A valve housing sits on two upright chassis plates, and lift cylinders pull on its front. The rail joins housing and chassis on one side; two per machine make 120 a year.

Measure sideways from the machine's middle and back from the housing floor's front edge. The chassis plate's top edge lies from 192 to 200. Cross bars 12.7 thick, level with that edge, carry M12 × 25 bolts from below at 172 sideways, 115.2 and 650.2 back. The housing's floor, 4.76 thick, is welded on top of the rail. Its last cross rib ends at 721.8, and hose fittings need the space behind 775. The floor must not be pierced.

Each cylinder pulls with up to 14 kN, forward and down, from 137 above the chassis edge and 57 ahead of the floor. The joint is wet and must come apart for service.

Without opening the floor, the bolts need threads beneath it. A 15.88 mm plate takes the 12.3 mm of bolt that passes the cross bar and leaves 3.6 mm before the floor.

The rail is a strip 24 mm wide, from 184 to 208, so it overhangs the chassis edge by 8 mm on both sides and the load goes straight down into the plate. It runs 722 mm, from the front edge to the back of the last rib, so that it ends under a stiff line and clear of the fittings. Two lobes reach inward to 156 round the bolts.

If the joint slipped, two M12 bolts would share 14 kN over 168 mm²: 83 MPa. Tipping lifts the rear bolt with only about 3 kN. S235 is enough at these loads and welds easily. The outline is laser-cut, and the holes are drilled and tapped before welding, while the rail still lies flat on a table.

The part in CadQuery (millimetres):

```python
"""Housing rail. Welded under the floor from the front wall to the last rib; it leads the cylinders' pull into the chassis side's edge.
x is measured from the machine's middle and y points back, with the floor's front edge at y = 534.76; z = 0 is the middle of the plate's thickness."""

import cadquery as cq

T5 = 4.76
T10 = 9.53
T16 = 15.88
BEARER_YS = (650, 1185)
FOOT_X = 172
RAIL_X, RAIL_LOBE = (184, 208), (16, 22)  # the housing's rails lie on the chassis sides; a lobe's reach inward from its bolt, and along
HOUSING_Y = (530, 1430)
FRONT_T = T5
RIB_YS = (680, 1247)

(inner, outer), (reach, half), front, rear = RAIL_X, RAIL_LOBE, HOUSING_Y[0] + FRONT_T, RIB_YS[1] + T10
lobes = [c for y in BEARER_YS for c in ((inner, y - 2 * half), (FOOT_X - reach, y - half), (FOOT_X - reach, y + half), (inner, y + 2 * half))]

rail = (
    cq.Workplane("XY")
    .polyline([(inner, front), *lobes, (inner, rear), (outer, rear), (outer, front)])
    .close()
    .extrude(T16 / 2, both=True)
    # the lobes' corners; the rail's ends stay sharp
    .edges("|Z")
    .filter(lambda e: front + 1 < e.Center().y < rear - 1)
    .fillet(10)
    .faces(">Z")
    .workplane(origin=(0, 0, 0))
    .pushPoints([(FOOT_X, y) for y in BEARER_YS])
    .hole(12)
)

result = rail
```
